A mopping robot's gearbox needs its upper half. Datum: floor at the robot's centre, y ahead, z up, millimetres.

- It stands on the lower tray at z 15.2, with 2.6 × 10 screws from below at (±20, 27) and (±27, −29). The tray's rim has radius 44.7 and ends at z 23.
- It steadies 2 mm gear pins at (10.5, −5), (14.4, −19.5), (13.9, −34.5) and (0, −40), with tops at z 43, 43, 43, 38. The gears end at z 40.5, 40.5, 36.5, 32.5.
- It holds down a motor (flat top at z 37.15, y 7 to 37.8) through a 12 × 12 × 4 foam pad, and a bearing (top z 30.5, y −18).
- A ring turns round it, with a 103.5 bore and its top at z 42.5. It needs 0.4 radial play and must not rise.
- A 22 mm wide board with its connector passes up at y 33 to 43.
- A deck rests at z 49.2, screwed at (±36, 18) and (±36, −12). It may pass down 50 N.
- The motor's heat must escape. 200,000 a year.

The base closes the gearbox and must locate the pins' upper ends, so I mould it in one piece of ABS, with all four pin holes formed by the same mould half.

It is a 1.6 mm roof with posts. Four long posts reach the tray and take its screws; four short ones carry the deck. A boss over each gear stops 0.4 mm above it and holds the pin in a 2.15 mm hole.

Two ribs stop 0.1 mm above the motor and another 0.05 mm above the bearing, so neither can climb out of mesh. The foam is squeezed to 2.7 mm and takes up the rattle.

The roof reaches radius 53 and so keeps the ring down. Six lands, 8 mm wide, guide the ring's bore; they leave less to rub than a full wall. A skirt overlaps the tray's rim, with gaps for the board and the last gears. The hatch is 24 × 11.4 mm, and four 8 mm vents let the heat out.

CAD program (build123d, mm):

```python
"""Mounting base."""

import math
from build123d import *

WALL = 1.6
RIB = 1.0  # at its tip
DRAFT = 1
SCREW_L = 10
PILOT_D = 2.1
BOSS_D = 5.4
MODULE = 0.5
FACE = 3.5
GEAR_GAP = 0.5
AXLE_TEETH = 36
SIDE_TEETH = 30
SMALL_TEETH, LARGE_TEETH = 20, 40  # three stages of 2 to 1
RING_MODULE = 1
RING_TEETH = 100
PINION_TEETH = 20
WORM_PITCH_D = 6
SIDE_PITCH_R = MODULE * SIDE_TEETH / 2
STAGE_ZS = [37 - k * (FACE + GEAR_GAP) for k in range(3)]  # the train steps down toward the ring
GEAR_HUB_D, GEAR_BORE = 5, 2.15
PIN_L = 22
PIN_ZS = (21, 21, 21, 16)
WHEEL_D = 32
AXLE_Y = -5
AXLE_Z = WHEEL_D / 2
MOTOR_FLATS = 18.3
MOTOR_L = 30.8
MOTOR_SHAFT_L = 26
MOTOR_BOSS_H = 2
MOTOR_Y, MOTOR_Z = AXLE_Y + 12, AXLE_Z + (MODULE * AXLE_TEETH + WORM_PITCH_D) / 2
MOTOR_TOP_Z = MOTOR_Z + MOTOR_FLATS / 2
CRADLE_YS = (MOTOR_Y + 4, MOTOR_Y + 22)
STEADY_W, STEADY_L, STEADY_END = 5, 5.4, 1.5  # the worm's outer bearing; its closed end takes the thrust
STEADY_Y = MOTOR_Y - MOTOR_SHAFT_L - 0.2 - STEADY_END
FLOOR_Z, TRAY_R, TRAY_TOP_Z = 13.6, 44.7, 20.4
FLOOR_TOP_Z = FLOOR_Z + WALL
SKIRT_Z, SKIRT_R, BASE_R, BASE_TOP_Z = TRAY_TOP_Z + 0.6, TRAY_R + 0.45, 50.8, 44.4
BASE_Z = BASE_TOP_Z - WALL
GEARBOX_SCREWS = [(20, 27), (-20, 27), (-27, -29), (27, -29)]
BASE_SCREWS = [(36, 18), (-36, 18), (-36, -12), (36, -12)]
VENTS, VENT_D = [(-18, 14), (18, 14), (-22, 0), (24, 2)], 8
RING_FACE = 7.5
RING_BORE_R = 51.6
RING_PLAY = 0.4
ROOF_R = 53
LANDS = 6
LAND_W = 8
LAND_H = 3
DECK_Z = 49.2
DECK_T = 1.8
DECK_TOP_Z = DECK_Z + DECK_T
FOAM_L = 12
FOAM_W = 12
FOAM_GAP = 2.7
CARD_W = 22
CARD_T = 1.2
CARD_Y = MOTOR_Y + MOTOR_L + MOTOR_BOSS_H + CARD_T
HATCH_Y, HATCH_L, HATCH_W = CARD_Y - 2.7, CARD_W + 2, 11.4
LOW = (Align.CENTER, Align.CENTER, Align.MIN)


def lean(height, angle=DRAFT):
    """How far a drafted wall leans over a height."""
    return abs(height) * math.tan(math.radians(angle))


def polar(r, angle):
    return r * math.cos(math.radians(angle)), r * math.sin(math.radians(angle))


def circle_of(r, count, start=0):
    return [polar(r, start + 360 * k / count) for k in range(count)]


def heading(a, b):
    return math.degrees(math.atan2(b[1] - a[1], b[0] - a[0]))


SPUR_STEP = MODULE * (SMALL_TEETH + LARGE_TEETH) / 2
SHAFT_1 = (SIDE_PITCH_R + WORM_PITCH_D / 2, AXLE_Y)
SHAFT_2 = tuple(a + b for a, b in zip(SHAFT_1, polar(SPUR_STEP, -75)))
SHAFT_4 = (0, -RING_MODULE * (RING_TEETH - PINION_TEETH) / 2)
KNEE = math.degrees(math.acos(math.dist(SHAFT_2, SHAFT_4) / 2 / SPUR_STEP))
SHAFT_3 = tuple(a + b for a, b in zip(SHAFT_4, polar(SPUR_STEP, heading(SHAFT_4, SHAFT_2) - KNEE)))
SHAFTS = [SHAFT_1, SHAFT_2, SHAFT_3, SHAFT_4]
GEAR_TOPS = [z + FACE for z in (STAGE_ZS[0], *STAGE_ZS)]


def turned(points, mode=Mode.ADD, rounds=()):
    """Revolves a profile of (r, z) about Z; rounds: (corner's index, radius)."""
    with BuildSketch(Plane.XZ, mode=Mode.PRIVATE) as profile:
        Polygon(*points, align=None)
        for k, radius in rounds:
            fillet(profile.vertices().sort_by_distance((*points[k], 0))[0], radius)
    return revolve(profile.sketch, Axis.Z, mode=mode)


def ring_wall(r_in, r_out, root, tip):
    """A round rib with these radii at its tip, drafted on both sides."""
    more = lean(tip - root, DRAFT * 0.6)
    return turned([(r_in - more, root), (r_out + more, root), (r_out, tip), (r_in, tip)])


def bosses(places, d, root, tip, mode=Mode.ADD, draft=DRAFT):
    """Drafted posts of diameter d at their tips; subtracted, they are cored holes."""
    radii = (d / 2 + lean(tip - root, draft), d / 2)
    with Locations(*[(x, y, min(root, tip)) for x, y in places]):
        return Cone(*(radii if tip > root else radii[::-1]), abs(tip - root), align=LOW, mode=mode)


def pin_holes(places, d, mouth, end, lead_in=0.0):
    """Straight holes that pins form, from the mouth to the end."""
    with Locations(*[Location((x, y, mouth), (0 if end > mouth else 180, 0, 0)) for x, y in places]):
        Cylinder(d / 2, abs(end - mouth), align=LOW, mode=Mode.SUBTRACT)
        if lead_in:
            Cone(d / 2 + lead_in, d / 2, lead_in, align=LOW, mode=Mode.SUBTRACT)


def pilots(places, mouth, end):
    """Slightly tapered holes for the tapping screws, each with a lead-in."""
    r, depth = PILOT_D / 2, abs(end - mouth)
    more = lean(depth / 2, 0.6)
    with Locations(*[Location((x, y, mouth), (0 if end > mouth else 180, 0, 0)) for x, y in places]):
        Cone(r + more, r - more, depth, align=LOW, mode=Mode.SUBTRACT)
        Cone(r + more + 0.3, r - more, 0.3 + 2 * more, align=LOW, mode=Mode.SUBTRACT)


def window(centre, length, width, corner, mouth, end):
    """A drafted opening that narrows from its mouth."""
    with BuildSketch(Plane.XY.offset(mouth), mode=Mode.PRIVATE) as outline:
        with Locations(centre):
            RectangleRounded(length, width, corner)
    extrude(outline.sketch, abs(end - mouth), dir=(0, 0, 1 if end > mouth else -1), taper=DRAFT, mode=Mode.SUBTRACT)


def ribs(lines, root, tip, t=RIB, mode=Mode.ADD, draft=DRAFT):
    """Straight drafted ribs, t thick at their tips, each from one point to another."""
    more = 2 * lean(tip - root, draft)
    with BuildSketch(Plane.XY.offset(root), mode=Mode.PRIVATE) as plan:
        for a, b in lines:
            with Locations(((a[0] + b[0]) / 2, (a[1] + b[1]) / 2)):
                Rectangle(math.dist(a, b) + more, t + more, rotation=heading(a, b))
    return extrude(plan.sketch, abs(tip - root), dir=(0, 0, 1 if tip > root else -1), taper=draft, mode=mode)


def spokes(r0, r1, count, start=0):
    return list(zip(circle_of(r0, count, start), circle_of(r1, count, start)))


def ring_bore(z):
    return RING_BORE_R + lean(z - TRAY_TOP_Z - RING_FACE, 0.55)


land_z, foam_y, foam_z = BASE_Z - LAND_H, sum(CRADLE_YS) / 2, MOTOR_TOP_Z + FOAM_GAP
land_r = ring_bore(BASE_Z - LAND_H / 2) - RING_PLAY
with BuildPart(mode=Mode.PRIVATE) as lands:
    turned([(BASE_R - 0.5, land_z), (BASE_R, land_z), (land_r, land_z + 0.8), (land_r, BASE_Z), (BASE_R - 0.5, BASE_Z)])
    ribs(spokes(BASE_R - 3, BASE_R + 3, LANDS, 30), BASE_Z, land_z, LAND_W, Mode.INTERSECT)
with BuildPart(mode=Mode.PRIVATE) as skirt:
    ring_wall(SKIRT_R, SKIRT_R + 1.2, BASE_Z, SKIRT_Z)
    for angle, width in ((90, HATCH_L + 3), (-81, 38)):  # gaps in the skirt, for the motor board and for the last two gears
        ribs(spokes(SKIRT_R - 7, SKIRT_R + 2, 1, angle), SKIRT_Z, BASE_Z, width, Mode.SUBTRACT)
with BuildPart() as base:
    turned([(0, BASE_Z), (BASE_R - WALL - 0.05, BASE_Z), (BASE_R - WALL, land_z), (BASE_R - 0.05, land_z), (BASE_R, BASE_Z), (ROOF_R, BASE_Z), (ROOF_R, BASE_TOP_Z),
            (0, BASE_TOP_Z)])
    add(lands.part)
    add(skirt.part)
    bosses(BASE_SCREWS, BOSS_D, BASE_TOP_Z, DECK_Z)
    bosses(BASE_SCREWS, BOSS_D, BASE_Z, DECK_TOP_Z - SCREW_L - 0.5)
    pilots(BASE_SCREWS, DECK_Z, DECK_TOP_Z - SCREW_L - 0.5)
    bosses(GEARBOX_SCREWS, BOSS_D, BASE_Z, FLOOR_TOP_Z)
    pilots(GEARBOX_SCREWS, FLOOR_TOP_Z, FLOOR_TOP_Z + SCREW_L)
    bosses(GEARBOX_SCREWS, 3.2, BASE_TOP_Z, FLOOR_TOP_Z + SCREW_L - 1, Mode.SUBTRACT)
    for at, z, floor in zip(SHAFTS, GEAR_TOPS, PIN_ZS):
        bosses([at], GEAR_HUB_D, BASE_Z, z + 0.4)
        pin_holes([at], GEAR_BORE, z + 0.4, floor + PIN_L + 0.4, 0.6)
    bosses(SHAFTS[3:], 2.4, BASE_TOP_Z, PIN_ZS[3] + PIN_L + 0.4 + WALL, Mode.SUBTRACT)
    ribs([((-6, y), (6, y)) for y in CRADLE_YS], BASE_Z, MOTOR_TOP_Z + 0.1, 1.2)  # with the next rib, they keep the worm in mesh
    ribs([((-2, STEADY_Y + STEADY_L / 2), (2, STEADY_Y + STEADY_L / 2))], BASE_Z, MOTOR_Z + STEADY_W / 2 + 0.05, WALL)
    ribs([((0, foam_y - FOAM_W / 2 - 0.5), (0, foam_y + FOAM_W / 2 + 0.5))], BASE_Z, foam_z, FOAM_L + 1)  # seat of the foam pad
    window((0, foam_y), FOAM_L - 2, FOAM_W - 2, 1, BASE_TOP_Z, foam_z + WALL)
    window((0, HATCH_Y), HATCH_L, HATCH_W, 1.5, BASE_Z, BASE_TOP_Z)
    pin_holes(VENTS, VENT_D, BASE_TOP_Z, BASE_Z)

result = base.part
```
